A fire monitor's pan motor stands on a column above its gearbox. This part carries the motor's turning down to a mitre gear. Heights are measured up from the axis of the crossing worm shaft, which is 10 mm thick.

- Mitre gear: 10.02 mm bore, back face at 23 mm, 3 mm cross hole at 18.5 mm.
- Plain bush: 10 mm bore, from 23.1 to 43.1 mm. It is the only bearing, and must also hold the part endways.
- Coupling: 10 mm bore, 16 mm outside, from 142 to 166 mm, cross hole of 3 mm at 147 mm. The motor's shaft fills it down to 153 mm.
- The column's bore is at least 14 mm above the bush. The part goes in from the top, before the gear.
- Torque 2.7 Nm at the motor's current limit, 160 rpm, in grease.
- 300 a year.

The shaft has to reach from the gear to the coupling, take 2.7 Nm and locate itself on one bush. It is turned from 303 stainless, which cuts freely and does not rust if damp gets into the column.

It runs from 8 to 152 mm. That leaves 3 mm to the worm shaft below and 1 mm to the motor's shaft above. Both ends are 9.96 mm, to run in the bush and enter the hubs. Between them the shaft is 12 mm thick. The lower shoulder, at 43.2 mm, sits just over the bush, and the gear's back sits just under it, so the shaft has 0.2 mm of end play without a thrust bearing. The upper shoulder seats the coupling.

The cross holes are reamed to 2.98 mm, so that 3 mm pins are tight here and snug in the hubs. Each side of a pin carries 2.7/0.010 = 270 N.

CAD program (OpenSCAD, mm):

```openscad
// Pan shaft.

$fn = 96;

SHAFT = 10;
MITRE_BACK = 23;
MITRE_PIN = 18.5;
BUSH_LENGTH = 20;
COLUMN = 154;
SLEEVE_LENGTH = 24;
SLEEVE_PIN = 5;
SLEEVE_SHAFT = 10;
SLEEVE_END = 12;  // how far the coupling's upper end stands above COLUMN

// For a cross pin, which is tight in the shaft and snug in the hub.
module cross_hole(z, d = SHAFT) {
    translate([0, 0, z])
        rotate([0, 90, 0])
            cylinder(d = 2.98, h = d + 2, center = true);
}

BUSH_AT = MITRE_BACK + 0.1;
MITRE_END = 8;
BUSH_TOP = BUSH_AT + BUSH_LENGTH;
PAN_SHAFT_TOP = COLUMN + SLEEVE_END - SLEEVE_LENGTH + SLEEVE_SHAFT;

shaft = SHAFT - 0.04;
collar = 12;
edge = 0.5;  // chamfer at both ends

difference() {
    rotate_extrude()
        polygon([
            [0, MITRE_END],
            [shaft / 2 - edge, MITRE_END],
            [shaft / 2, MITRE_END + edge],
            [shaft / 2, BUSH_TOP + 0.1],
            [collar / 2, BUSH_TOP + 0.1],
            [collar / 2, PAN_SHAFT_TOP - SLEEVE_SHAFT],
            [shaft / 2, PAN_SHAFT_TOP - SLEEVE_SHAFT],
            [shaft / 2, PAN_SHAFT_TOP - edge],
            [shaft / 2 - edge, PAN_SHAFT_TOP],
            [0, PAN_SHAFT_TOP]
        ]);

    cross_hole(MITRE_PIN);
    cross_hole(PAN_SHAFT_TOP - SLEEVE_SHAFT + SLEEVE_PIN);
}
```
